A transformer's 120 V midpoint ends on an aluminium tab. Two copper wires have to be clamped there: the installer's neutral, and our 10 mm² bond to the case. Both come from below, and each must be removable without disturbing the other. Allow for 14 to 2 AWG in either place.

Datum: the centre of the tab's M6 bolt hole, on its front face. The tab is 24 wide and 5 thick, and ends 11 below the hole. This one bolt, tightened to 6 N m, is all that fixes your part, and tightening a wire mustn't turn it. Live neighbours start 36 to the right of the hole and 38 to the left; keep at least 12.7 from them. A 480 V jumper, insulated for 600 V, also rises past your part, with its near side 19 to the left of the hole; don't touch it. The case panel is 44.8 in front of the tab, and nothing live may come nearer to it than 12.7, with the largest wires fitted.

It sits in warm air, at about 85 °C. The yearly need is 400.

Two wires that come and go separately need two barrels, each with its own screw. The lug is aluminium 6101-T6, which conducts well and extrudes. Tang, box and rib are one profile, sawn to 32 wide, then drilled, tapped, broached and tinned for the copper wires.

The windows are 8.5 square on a 14 pitch, with 5.5 of metal between them. Their rounded corners leave a flat floor as wide as the screw's point, so the M8 screw can close right down on a thin wire. The roof gives it 7.75 of thread.

The tang is 4 thick with a 6.4 hole. A rib 2 deep hooks under the tab's end with 0.5 of play, and stops the lug from turning on its single bolt.

The box is 21 high. With a full window the 12 mm screw stands 25.25 out, 19.5 from the panel. The sides stay 20 or more from the neighbours, and the left one 3 from the insulated jumper.

CAD program (build123d, mm):

```python
"""Neutral lug. One barrel for the load's neutral, and one for the bond to the case.

The origin is the centre of the bolt hole, on the tab's front face; z points out from the tab and y up, so the wires enter from -y.
"""

from build123d import *

TAB_TAIL = 11
LUG_HOLE = 6.4
TANG_T, TANG_END, TANG_L, LUG_CORNER = 4, 8, 10, 0.5
RIB_W, RIB_H, RIB_PLAY = 3, 2, 0.5  # hooks under the tab's end, so that a lug can't turn on its one bolt
BARREL_PITCH = 14
X_LUG = dict(width=20, length=20, height=25, bore=11, bore_z=10, screw=10, screw_l=16, barrels=1, hole=LUG_HOLE, ribbed=True)  # lug M6, 8 to 2/0 AWG
H_LUG = dict(X_LUG, width=18, length=16, height=21, bore=8.5, bore_z=9, screw=8, screw_l=12)  # lug M6, 14 to 2 AWG
TWIN_LUG = dict(H_LUG, width=H_LUG["width"] + BARREL_PITCH, barrels=2)
PITCH = {5: 0.8, 6: 1, 8: 1.25, 10: 1.5}


def lug_profile(lug):
    """The extrusion that a lug is sawn from: tang, box and rib."""
    back, height = -TANG_L - lug["length"], lug["height"]
    with BuildSketch(Plane.YZ) as profile:
        Polygon((back, 0), (TANG_END, 0), (TANG_END, TANG_T), (-TANG_L, TANG_T), (-TANG_L, height), (back, height), align=None)
        if lug["ribbed"]:
            with Locations((-TAB_TAIL - RIB_PLAY, 0)):
                Rectangle(RIB_W, RIB_H, align=Align.MAX)
        fillet(profile.vertices(), LUG_CORNER)
    return profile.sketch


def barrel_xs(lug):
    return [(n - (lug["barrels"] - 1) / 2) * BARREL_PITCH for n in range(lug["barrels"])]


def window_r(lug):
    """Corner radius of the square wire window: its flat floor is as wide as the screw's point, which can close right down on it."""
    return (lug["bore"] - lug["screw"]) / 2 + PITCH[lug["screw"]]


lug = TWIN_LUG

with BuildPart() as body:
    extrude(lug_profile(lug), lug["width"] / 2, both=True)
    with BuildSketch(Plane.XZ):
        with Locations([(x, lug["bore_z"]) for x in barrel_xs(lug)]):
            RectangleRounded(lug["bore"], lug["bore"], window_r(lug))
    extrude(amount=TANG_L + lug["length"], mode=Mode.SUBTRACT)
    with Locations([(x, -TANG_L - lug["length"] / 2, lug["height"]) for x in barrel_xs(lug)]):
        Hole(lug["screw"] / 2, lug["height"] - lug["bore_z"])
    Hole(lug["hole"] / 2)

result = body.part
```
